We need the plates that carry the pivot of a delivery robot's sprung drive wheel. One stands on each side of each swing arm, under a flat steel base plate, with 54.8 mm between their inner faces.

Take the pivot axis as datum. The base plate's underside is 72 mm above it. A 12 mm pin runs through both plates and must turn freely in the arm, which swings 6 degrees each way. The wheel is ahead of the pivot. Behind it, a caster swivels about a vertical axis 100 mm away and sweeps a radius of 80 mm.

At full bump each plate takes 700 N up or down at the pin. A scrubbing tyre pushes sideways with 220 N, which one plate may have to take alone. It also twists the arm, which pushes one plate forward and the other back with 530 N each. Indoor use, 800 a year.

The side push decides the thickness. At the base plate it gives 220 N x 72 mm = 15.8 N m across the plate. With 5 mm of S235 and a 54 mm long root, that is 70 MPa, and the 530 N fore or aft adds 16. A 3 mm plate would see 222 MPa of its 235.

The root can only grow forward. The caster leaves 20 mm behind the axis, so the rear edge runs straight down at 14 mm, while the front edge slopes out to 40 mm at the top. Round the 12 mm hole at least 8 mm of metal remains, and 700 N on 12 x 5 mm is only 12 MPa.

The plate is laser-cut flat and welded along its top edge. Welding pulls a pair out of line, so the laser cuts the holes at only 11.5 mm, and they are reamed together to the 12 mm drawn afterwards, in one pass. The lower corners have 11 mm radii. Powder coat goes on with the frame, with the reamed holes plugged: 0.08 mm of it on their walls would take 0.16 mm off the diameter, and the pin would not go in.

The part in build123d (millimetres):

```python
"""Pivot cheek."""

from functools import cache
from build123d import *

UP = (Align.CENTER, Align.CENTER, Align.MIN)
CUT = Mode.SUBTRACT
BASE_Z = 127
WHEEL_D = 140
AXLE_Z = WHEEL_D / 2
ARM_H = 30
PIVOT_Z = AXLE_Z - ARM_H / 2
PIVOT_D = 12
CHEEK_T = 5


def rounds(points, d, z0, z1, mode=Mode.ADD, plane=Plane.XY):
    """Round bosses, or holes, between two heights over a plane."""
    with Locations(*[plane.location * Pos(x, y, min(z0, z1)) for x, y in points]):
        Cylinder(d / 2, abs(z1 - z0), align=UP, mode=mode)


def disc(d, z0, z1, mode=Mode.ADD):
    rounds([(0, 0)], d, z0, z1, mode)


def outline(points, plane=Plane.XY):
    """A face through corners (x, y) or (x, y, radius)."""
    with BuildSketch() as sketch:
        with BuildLine():
            Polyline([p[:2] for p in points], close=True)
        make_face()
        for p in points:
            if len(p) > 2:
                fillet(sketch.vertices().sort_by_distance((p[0], p[1], 0))[0], p[2])
    return plane * sketch.sketch


def prism(points, z0, z1, mode=Mode.ADD, plane=Plane.XY):
    extrude(outline(points, plane.offset(z0)), z1 - z0, dir=plane.z_dir, mode=mode)


@cache
def make_pivot_cheek():
    high = BASE_Z - PIVOT_Z
    with BuildPart() as part:
        prism([(-40, high), (-12, -14, 11), (14, -14, 11), (14, high)], 0, CHEEK_T)
        disc(PIVOT_D, 0, CHEEK_T, CUT)
    return part.part


result = make_pivot_cheek()
```
